- This is the rear edge member of a load deck that overhangs its hull on both sides.
- Datum: middle of the deck's rear edge; x sideways, y forward.
- The deck sheet, 1,000 wide, lies on top and is held by M8 screws from above at x 0 and ±482, y 18. Nobody can reach a nut underneath.
- Two hull rails, 30 mm square, butt against its front face at x ±235, and carry it. Their tops are 2 mm lower than its own.
- Side members, 30 mm square, butt against it at x ±482, flush on top. A 3 mm cap closes each end.
- Load: 150 kg set down hard on one corner, taken as 3 kN at x 482.
- Room: the tracks turn 72 mm below the sheet. Outdoor use; 120 a year.

The corner load decides this piece. From x 482 to the rail's outer face at 250 is 232 mm, so 3 kN gives 696 N m. A 30 mm square tube matches the members that butt against it. With a 2 mm wall its section modulus is 1,865 mm³ and the stress 373 MPa, too much even for S355. With a 3 mm wall it is 2,447 mm³ and 284 MPa, which S355 carries.

The tube is sawn to 988 mm; with its two caps it ends 3 mm inside the sheet on each side. For the screws I drill three 11 mm holes, countersunk to 13, for closed rivet nuts that sit flush, so the sheet lies flat. None of them is at the rails, where the bending is greatest.

The model, in CadQuery:

```python
"""Rear rim. The origin is the middle of the tube, 18 mm forward of the deck's rear edge and 15 mm below the sheet; z is up."""

import cadquery as cq

THIN = 3
DECK_W = 1000
TUBE = 30
RIM_INSET = 3
END_RIM_WALL, END_RIM_R = 3, 4.5  # the end rims carry the deck's corners
RIM_Y = RIM_INSET + TUBE / 2
RIM_X = DECK_W / 2 - RIM_Y
END_RIM_L = DECK_W - 2 * (RIM_INSET + THIN)
REAR_SCREW_XS = (-RIM_X, 0, RIM_X)
RIVET_NUT_HOLE, RIVET_NUT_HEAD = 11, 13  # M8, closed end, countersunk flush
REAR_RIM_NUTS = [(x, 0) for x in REAR_SCREW_XS]
length = END_RIM_L
width = TUBE
height = TUBE
wall = END_RIM_WALL
radius = END_RIM_R
nuts = REAR_RIM_NUTS

bore = (
    cq.Workplane("XY")
    .box(length, width - 2 * wall, height - 2 * wall)
    .edges("|X")
    .fillet(radius - wall)
)

result = (
    cq.Workplane("XY")
    .box(length, width, height)
    .edges("|X")
    .fillet(radius)
    .cut(bore)
    .faces(">Z")
    .workplane(origin=(0, 0, 0))
    .pushPoints(nuts)
    .cskHole(RIVET_NUT_HOLE, RIVET_NUT_HEAD, 90, depth=2 * wall)
)
```
